- Joins a drone's outer wing to its centre wing. The crew slides the wing on by hand.
- Datum: the joint between the two wings.
- On each side a square carbon tube receives it: bore 20.2 mm, inside corners of 1.6 mm radius, open for at least 200 mm.
- An M5 × 20 screw comes up through each tube's lower wall, 160 mm from the joint. It keeps the wings from sliding apart.
- Bending at the joint: 490 N m, upward, in a 5 g pull-up.
- A separate dowel further aft stops the wing from twisting.
- Rain and grit; -20 to 40 °C.
- Light weight matters.
- Two in each aircraft, 60 a year.

Nearly all the bending of the outer wing passes through a 20 mm square, so strength decides the material: aluminium 7075-T6. It starts as sawn square bar and is pocketed from both sides.

Metal near mid-height does little in bending. A slot 12 mm high and 8 mm deep in each side leaves top and bottom flanges with a 4 mm web. The section modulus is then 1,062 mm³, and 490 N m gives 460 MPa. Yield is about 500, so the margin is thin and the joint needs a proof load.

The bar enters 200 mm each way, as a long grip lowers the forces on the carbon walls. The pockets stop 143 mm from the joint, so the M5 threads at 160 mm lie in solid metal.

The long edges are chamfered by 1.5 mm to clear the tubes' inside corners, and the ends by 1 mm to find the bore.

Bare aluminium corrodes where it touches carbon in the rain, and this bar has little strength to lose. So it is anodised 15 µm thick and sealed once all cutting is done; that adds under 0.02 mm to its 20 mm, which the 20.2 mm bore still takes. A bar whose coat grit has worn through is replaced.

CAD program (CadQuery, mm):

```python
"""Joiner bar. Square bar that enters both wing sections; lightened from both sides."""

import cadquery as cq

BAR, BAR_HALF, BAR_BOLT = 20, 200, 160  # wing joiner: square, length and M5 bolt each side of the joint
BAR_POCKET, BAR_CHAMFER, BAR_CORNER = (12, 8, 143), 1, 1.5  # high, deep, half length; the ends' lead-in; the long edges clear the bores' corners

high, deep, half = BAR_POCKET
bar = cq.Workplane("XY").box(2 * BAR_HALF, BAR, BAR).faces("<X or >X").edges().chamfer(BAR_CHAMFER)
corners = cq.Workplane("XY").box(2 * BAR_HALF, BAR, BAR).edges("|X").chamfer(BAR_CORNER)
bar = bar.intersect(corners)
for side in (1, -1):
    pocket = cq.Workplane("XZ").workplane(offset=side * BAR / 2).slot2D(2 * half, high).extrude(-side * deep)
    bar = bar.cut(pocket)
bar = (
    bar.faces(">Z")
    .workplane(origin=(0, 0, 0))
    .pushPoints([(-BAR_BOLT, 0), (BAR_BOLT, 0)])
    .hole(5)  # M5
)

result = bar  # anodised 0.015 thick and sealed, as it touches carbon in the wet
```
